Our plug-in motor starter unit needs a left side that closes it off and ties the back panel to the steel floor. Measure from the front left corner of the floor's top face.

The floor is 186 mm deep. The back panel's front face is 166 back. Its left flange turns 17 to the rear, with its outer face 1.5 in from the unit's edge, and runs from 4 to 249.5 high. Two 5 mm holes in the floor, 9 in and 49 and 149 back, must stay open; other slots begin 26 in.

A switch stands on the panel from 8 in. It is fitted from the front and can be shifted 20 sideways on the way.

When the unit is drawn onto the bus, up to 235 N push the panel forward, 51.5 above the floor. The cabinet is dry and reaches 40 °C. We build 3,000 a year.

The wall has to close the side and hold the panel upright on the floor. One sheet of 1.5 mm DC01 does both. It is laser cut, bent twice, spot welded and then painted.

The bus load gives 235 N × 0.0515 m ≈ 12 N m. It acts in the wall's own plane, where the sheet is over 160 mm deep, so thin sheet is enough.

The wall runs 20 mm past the panel's face, so the 17 mm flange lies flat against it for welding. A foot, 19 mm wide from the outer face, turns inward onto the floor and stays 7 mm clear of the slots. It ends 2 mm short of the panel and repeats the two 5 mm holes.

A 10 mm lip stiffens the free front edge. It overlaps the switch by 2 mm, which the sideways shift allows for. The lip starts 6.5 mm above the floor, clear of the foot's bend.

The part in build123d (millimetres):

```python
"""Side plate. X runs to the right from the unit's middle, Y to the rear from the back panel's front face, Z up.
The front left corner of the floor's top face is at (-178, -166, 10.5)."""

from math import radians, tan
from build123d import *

SHEET = 1.5
WIDTH, HEIGHT = 356, 260
FRONT = -166
REAR = 20
FLOOR = 10.5
LEFT = -WIDTH / 2
SIDE_LIP, SIDE_LIP_FROM, SIDE_FOOT = 10, 17, 19
FLOOR_ROWS, FLOOR_HOLE_D = (-117, -17), 5
FOOT_HOLES = [(-169, y) for y in FLOOR_ROWS]
SIDES = (1, -1)
CUT = Mode.SUBTRACT
STANDING = (Align.CENTER, Align.CENTER, Align.MIN)


def rise(sketch, z, draft=0, mode=Mode.ADD):
    """Extrudes a sketch from z[0] to z[1], up or down, narrowing by the draft."""
    solid = extrude(sketch, abs(z[1] - z[0]), dir=(0, 0, 1), taper=draft, mode=Mode.PRIVATE).solids()
    add([Pos(Z=z[0]) * (s if z[1] > z[0] else s.mirror(Plane.XY)) for s in solid], mode=mode)


def block(x, y, z, draft=0, mode=Mode.ADD, r=0):
    """A rectangular pad or pocket between the given limits."""
    with BuildSketch() as plan:
        with Locations((sum(x) / 2, sum(y) / 2)):
            sides = abs(x[1] - x[0]), abs(y[1] - y[0])
            RectangleRounded(*sides, r) if r else Rectangle(*sides)
    rise(plan.sketch, z, draft, mode)


def boss(places, d, z, draft=0, mode=Mode.ADD):
    """Round pads of diameter d at z[0]."""
    height = abs(z[1] - z[0])
    radii = [d / 2, d / 2 - height * tan(radians(draft))]
    with Locations(*[(x, y, min(z)) for x, y in places]):
        if draft:
            Cone(*(radii if z[1] > z[0] else radii[::-1]), height, align=STANDING, mode=mode)
        else:
            Cylinder(d / 2, height, align=STANDING, mode=mode)


def holes(places, d, z, draft=0):
    boss(places, d, z, draft, CUT)


def bent(axis, limits, path, t=SHEET, r=None):
    """Sheet between two limits on an axis, bent along a middle line of points on the other two. A third number is that bend's inside radius."""
    plane = {"x": Plane.YZ.offset(min(limits)), "y": Plane.XZ.offset(-max(limits)), "z": Plane.XY.offset(min(limits))}[axis]
    points = [Vector(p[:2]) for p in path]
    ways = [(b - a).normalized() for a, b in zip(points, points[1:])]
    normals = [Vector(-w.Y, w.X) for w in ways]
    mitres = [normals[0], *[(a + b) / (1 + a.dot(b)) for a, b in zip(normals, normals[1:])], normals[-1]]
    inside = [p[2] if len(p) > 2 else r or t for p in path[1:-1]]
    with BuildSketch(plane) as section:
        with BuildLine():
            for side in SIDES:
                here, *corners, last = [p + m * side * t / 2 for p, m in zip(points, mitres)]
                for corner, radius, a, b in zip(corners, inside, ways, ways[1:]):
                    setback = (radius + t * (side * a.cross(b).Z < 0)) * tan(radians(a.get_angle(b) / 2))
                    Line(here, corner - a * setback)
                    here = TangentArc(corner - a * setback, corner + b * setback, tangent=a) @ 1
                Line(here, last)
            for end in (0, -1):
                Line(points[end] + mitres[end] * t / 2, points[end] - mitres[end] * t / 2)
        make_face()
    extrude(section.sketch, abs(limits[1] - limits[0]), dir=plane.z_dir)


mid, flat = LEFT + SHEET / 2, FLOOR + 3 * SHEET
with BuildPart() as part:
    block((LEFT, LEFT + SHEET), (FRONT + 3 * SHEET, REAR), (flat, HEIGHT))
    bent("y", (FRONT + 1, -2), [(mid, flat), (mid, FLOOR + SHEET / 2), (LEFT + SIDE_FOOT, FLOOR + SHEET / 2)])
    bent("z", (SIDE_LIP_FROM, HEIGHT), [(mid, FRONT + 3 * SHEET), (mid, FRONT + SHEET / 2), (LEFT + SIDE_LIP, FRONT + SHEET / 2)])
    holes(FOOT_HOLES, FLOOR_HOLE_D, (FLOOR, FLOOR + SHEET))

result = part.part
```
